Design the block that joins a prosthetic foot's springs to the shank. Datum: the shank's axis at the block's flat top; x rearward, depths downward.

On top sits a pyramid adapter with a 34 mm base and an M16 x 1.5 spigot, 10.5 mm long. An M4 dog-point screw locks the spigot from behind, 5.5 mm down.

The forefoot spring stands upright against a face at x -17. It is 48 mm wide and 10 mm thick, under a 3 mm plate. Four M8 x 25 bolts hold it, 15 mm either side of the middle, at depths 9 and 28 mm.

The heel spring, 36 mm wide and 4.5 mm thick, starts at x 2, depth 18, and runs rearward and down at 30 degrees. Two M5 x 12 bolts hold it 9 mm along, 11 mm either side.

A 125 kg wearer puts 1226 N on the toe, at x -133. Sweat and road salt; 400 a year.

The toe load sets the shape: it tries to peel the forefoot spring off its face. That face is made about 35 mm tall by a leg reaching down in front. With 15 kN in each of the four bolts the joint stays closed up to 4 x 15 x 35 / 6 = 350 N m, against 142 N m from the toe.

The leg is 11 mm thick and 48 mm wide, like the spring. Even if it carried all the bending alone, across its two 8 mm holes, it would see 149,000 / (32 x 11² / 6) = 231 MPa. 7075 bears that at low weight, and anodising guards it against salt. A radius of about 5 mm eases the corner behind the leg.

The underside slopes at 30 degrees as the heel spring's seat. The lower M8 threads pass right through the leg; the upper ones pass either side of the M16 thread.

The side view is constant across the width, so the outline is milled from one side. The thread and the bolt holes follow.

The part in CadQuery (millimetres):

```python
"""Ankle block. x is the brief's; z counts upward from the knee axis, so the block's flat top lies at z -283. The keel is the forefoot spring."""

import math
import cadquery as cq

COARSE = {1.6: 0.35, 2: 0.4, 2.5: 0.45, 3: 0.5, 4: 0.7, 5: 0.8, 6: 1, 8: 1.25}
SPIGOT, SPIGOT_PITCH, SPIGOT_L = 16, 1.5, 10.5
LOCK_SCREW = (4, 8, 2.5, 2)
LOCK_Z = 5.5
ANKLE_Z, ANKLE_END, ANKLE_X, ANKLE_W, ANKLE_SLOPE = -283, -301, (-17, 19), 48, 30
ANKLE_LEG, KEEL_SEAT = 11, (-284, -319)  # the keel's seat: its thickness, top and bottom
KEEL_BOLT_Y, KEEL_BOLT_Z, KEEL_BOLT, KEEL_PLATE_T = 15, (-292, -311), (8, 25), 3  # they keep the seat shut to 350 N m
KEEL_T = (10, 10, 8.5, 7.8, 6, 5, 4.5, 4.5)  # tapered: at its top, and at the end of each straight and bend
HEEL_T = 4.5
HEEL_X = 2
HEEL_BOLT_X, HEEL_BOLT_Y, HEEL_BOLT = 9, 11, (5, 12)


def sin(a):
    return math.sin(math.radians(a))


def cos(a):
    return math.cos(math.radians(a))


def tan(a):
    return math.tan(math.radians(a))


def tapped(at, along, d, depth, drill=None):
    """What a tapped hole takes out, drilled three pitches deeper than its thread unless drill gives the depth."""
    step = COARSE[d]
    r, mouth = (d - step) / 2, d / 2
    drill = drill or depth + 3 * step
    cut = (
        cq.Workplane("XZ")
        .polyline([(0, 0), (mouth, 0), (mouth, depth), (r, depth), (r, drill), (0, drill + r / tan(59))])
        .close()
        .revolve(360, (0, 0, 0), (0, 1, 0))
    )
    return cut.val().moved(cq.Location(cq.Plane(origin=at, normal=along)))


X = cq.Vector(1, 0, 0)
SIDES = (-1, 1)
HEEL_BOLTS = [(HEEL_X + HEEL_BOLT_X * cos(ANKLE_SLOPE), s * HEEL_BOLT_Y, ANKLE_END - HEEL_BOLT_X * sin(ANKLE_SLOPE)) for s in SIDES]
KEEL_PLACES = [(s * KEEL_BOLT_Y, z) for z in KEEL_BOLT_Z for s in SIDES]
LEG_X = ANKLE_X[0] + ANKLE_LEG
# x, z and radius of each corner
ANKLE_SIDE = ((ANKLE_X[0], ANKLE_Z, 0.5), (ANKLE_X[0], KEEL_SEAT[1], 1), (LEG_X, KEEL_SEAT[1], 3), (LEG_X, ANKLE_END + (HEEL_X - LEG_X) * tan(ANKLE_SLOPE), 5.2),
              (ANKLE_X[1], ANKLE_END - (ANKLE_X[1] - HEEL_X) * tan(ANKLE_SLOPE), 1), (ANKLE_X[1], ANKLE_Z, 2))
ANKLE_HOLES = [
    *[tapped((ANKLE_X[0], y, z), X, KEEL_BOLT[0], KEEL_BOLT[1] - KEEL_T[0] - KEEL_PLATE_T + 2, drill=KEEL_BOLT[1] - KEEL_T[0] - KEEL_PLATE_T + 4) for y, z in KEEL_PLACES],
    *[tapped(b, (sin(ANKLE_SLOPE), 0, cos(ANKLE_SLOPE)), HEEL_BOLT[0], HEEL_BOLT[1] - HEEL_T + 1.5) for b in HEEL_BOLTS],
    tapped((ANKLE_X[1], 0, ANKLE_Z - LOCK_Z), -X, LOCK_SCREW[0], ANKLE_X[1] - SPIGOT / 2 + 2)]

block = cq.Workplane("XZ").polyline([(x, z) for x, z, _ in ANKLE_SIDE]).close().extrude(ANKLE_W / 2, both=True)
for x, z, radius in ANKLE_SIDE:
    block = block.edges(cq.selectors.NearestToPointSelector((x, 0, z))).fillet(radius)

# the spigot's thread, and its drill below
block = (
    block.faces(">Z")
    .workplane(origin=(0, 0, ANKLE_Z))
    .cboreHole(SPIGOT - SPIGOT_PITCH, SPIGOT, SPIGOT_L + 0.5, SPIGOT_L + 3)
)
for cut in ANKLE_HOLES:
    block = block.cut(cq.Workplane(obj=cut))

result = block
```
